- A straight edge against which a guide rail or a gear rack is pushed before it is screwed down.
- Datum: the face that the rail or rack stands on.
- A strip 36 mm wide, 0.4 mm above the datum, lies between the rail's side and the rack's back. Two of these edges share it, one facing each way, and both must be weldable there.
- Guide blocks pass over the strip with their undersides 6 mm above the datum.
- Length to cover: 3.5 m.
- Load: up to 2.7 kN from the rack, pushing square against the edge.
- 480 a year.

The height is settled by the guide blocks. A 4 mm bar on the strip reaches 4.4 mm above the datum and leaves 1.6 mm under them.

Bright S235 bar, 10 x 4, is sawn to 3,500 mm and welded along its back. A thin bar moves as it is welded, so the locating face is ground afterwards, in the track, together with the seats. That takes 0.4 mm and leaves 9.6 mm of width. Two bars back to back use 19.2 of the 36 mm, and the 16.8 mm between them is room for the welds.

There are no holes. The rail and the rack have their own screws, and this edge only sets their line and takes the sideways push.

CAD program (FreeCAD, mm):

```python
"""Track shoulder, as ground. x = 0 is its locating face; z = 0 is the strip that it is welded to, 0.4 mm above the datum."""

import FreeCAD as App
import Part
from FreeCAD import Vector

SECTION_L = 7000
SEAT_L = SECTION_L / 2
SHOULDER_BAR = (10, 4)
SEAT_STOCK = 0.4

length = SEAT_L
width = SHOULDER_BAR[0] - SEAT_STOCK

result = Part.makeBox(width, length, SHOULDER_BAR[1], Vector(-width, -length / 2, 0))
Part.show(result)
```
